- The last link of a fruit gripper's finger: it must stay parallel to its opposite number and carry different pads or adapters.
- Datum: the inner pin's axis; y points to the tip, +x away from the fruit.
- Two 4 mm m6 pins, fixed in the neighbouring links, at (0, 0) and (16, -15). The finger turns on both.
- Those links hold it between faces 10.2 mm apart.
- Pads and adapters slip over the blade: their pocket is 10.5 mm wide, spans x = -7 to 2, and is closed at y = 50.3. Two M3 screws enter from +x at y = 15 and 24.
- Grip: up to 68 N, centred as far out as y = 75, since some adapters reach past the blade.
- Wiped down often; fruit juice and humid air.
- 160 a year, left and right alike.

Two pivots and a straight blade can be cut from one flat bar, so the finger is milled from 6061-T6 in two set-ups and tapped across. Anodising protects it from juice.

It is 10 mm thick and thus has 0.1 mm a side between the links. The bores are reamed to 4.03 mm, so the finger turns freely on the fixed pins. An angled foot joins them, with more than 3 mm of metal round each bore.

The blade is 9 mm deep in the gripping direction and ends at y = 50, inside the pads' pocket. Its weakest place is the first M3 hole. There the grip gives 68 × (75 - 15) = 4,080 N mm, and the remaining 7 x 9 mm section sees about 43 MPa.

Both threads run right through the blade. The shape is symmetrical about its middle plane, so one part makes both hands.

CAD program (FreeCAD, mm):

```python
"""Finger."""

import math
import FreeCAD as App
import Part
from FreeCAD import Vector

OUTER_OUT = 16
OUTER_BACK = 15
FINGER_HALF = 5
BLADE_IN = -7
BLADE_OUT = 2
BLADE = 50
BLADE_SCREWS = (15, 24)


def rounded(points, z):
    """A face at height z whose corners have their third number as radius."""
    arcs = []
    for before, p, after in zip([points[-1], *points], points, [*points[1:], points[0]]):
        corner, r = Vector(p[0], p[1], z), p[2]
        u = (Vector(before[0], before[1], z) - corner).normalize()
        v = (Vector(after[0], after[1], z) - corner).normalize()
        half = u.getAngle(v) / 2
        reach = r / math.tan(half)
        middle = corner + (u + v).normalize() * (r / math.sin(half) - r)
        arcs.append((corner + u * reach, middle, corner + v * reach))
    edges = []
    for arc, following in zip(arcs, [*arcs[1:], arcs[0]]):
        edges.append(Part.Arc(*arc).toShape())
        edges.append(Part.LineSegment(arc[2], following[0]).toShape())
    return Part.Face(Part.Wire(edges))


def finger_outline():
    x, y = OUTER_OUT, -OUTER_BACK
    return rounded([(BLADE_IN, -1.5, 6), (x, y - 8, 5), (x + 8, y, 5), (BLADE_OUT, 5.5, 6), (BLADE_OUT, BLADE, 3), (BLADE_IN, BLADE, 1)], -FINGER_HALF)


def finger_holes():
    """Drilled and tapped holes; threads stand at their major diameter."""
    return [*[Part.makeCylinder(4.03 / 2, 2 * FINGER_HALF, Vector(x, y, -FINGER_HALF)) for x, y in ((0, 0), (OUTER_OUT, -OUTER_BACK))],
            *[Part.makeCylinder(3 / 2, BLADE_OUT - BLADE_IN, Vector(BLADE_OUT, y, 0), Vector(-1, 0, 0)) for y in BLADE_SCREWS]]


finger = finger_outline().extrude(Vector(0, 0, 2 * FINGER_HALF))
for hole in finger_holes():
    finger = finger.cut(hole)

result = finger
Part.show(result)
```
